A slim chair seat gets its softness from one pad, fixed on a plywood board and hidden under wadding and a tight cover.

- The board's top is a trapezium 420 mm wide in front, 364 mm at the back and 336.5 mm deep.
- Four steel nut flanges, 17 mm wide, stand 1.2 mm above the board.
- Between board and wadding there is room for 13 mm once the cover is on. The cover presses the pad down by about 2 mm.
- The covered seat should fall away smoothly to the board's edge, with no step.
- Load: a sitter of 1,300 N.
- No moulds can be paid for at 300 seats a year.

With only 13 mm to work in, firmness matters more than depth. Spread over the level top, 1,300 N is about 13 kPa, and a soft foam this thin would flatten onto the board and its nut flanges. I choose chip foam of 100 kg/m³, 15 mm thick, which the cover draws down to 13.

Moulded foam would need a tool, so the pad is a flat slab with four straight, bevelled cuts from a band knife. Its underside has the board's full outline, so there is no step at the edge.

Each bevel runs 25 mm inward over the 15 mm thickness, a slope of 31 degrees. A square edge would show as a ridge through the cover, and a much wider bevel would take padding from under the sitter's thighs. The corners stay sharp, since the wadding and the cover round them off. Glue holds the pad to the board.

The model, in FreeCAD:

```python
"""Pad."""

import math
import FreeCAD as App
import Part
from FreeCAD import Vector

POST_Y = 352
SEAT_FRONT_W, SEAT_REAR_W, SEAT_Y = 420, 364, 7  # the board
SEAT_GAP = 4  # between the cover and the posts: room for a pleat of three layers
BOARD_T = 9
PAD_T = 15
PAD_BEVEL = 25
WADDING_T = 3
CLOTH_T = 1.5
SEAT_D = POST_Y - SEAT_GAP - CLOTH_T - WADDING_T - SEAT_Y
FRONT, REAR = -1, 1
LEFT, RIGHT = -1, 1


def seat_corners(grow=0):
    """The seat board's corners, with its edges moved out by the same amount all round."""
    slope = (SEAT_FRONT_W - SEAT_REAR_W) / 2 / SEAT_D
    return [(hand * ((SEAT_FRONT_W + SEAT_REAR_W) / 4 + grow * math.hypot(1, slope) - end * (SEAT_D / 2 + grow) * slope), end * (SEAT_D / 2 + grow))
            for end, hand in ((FRONT, LEFT), (FRONT, RIGHT), (REAR, RIGHT), (REAR, LEFT))]


def outline(corners, z):
    points = [Vector(x, y, z) for x, y in corners]
    return Part.makePolygon(points + points[:1])


pad = Part.makeLoft([
    outline(seat_corners(), BOARD_T),
    outline(seat_corners(-PAD_BEVEL), BOARD_T + PAD_T),
], True, True)

result = pad
Part.show(result)
```
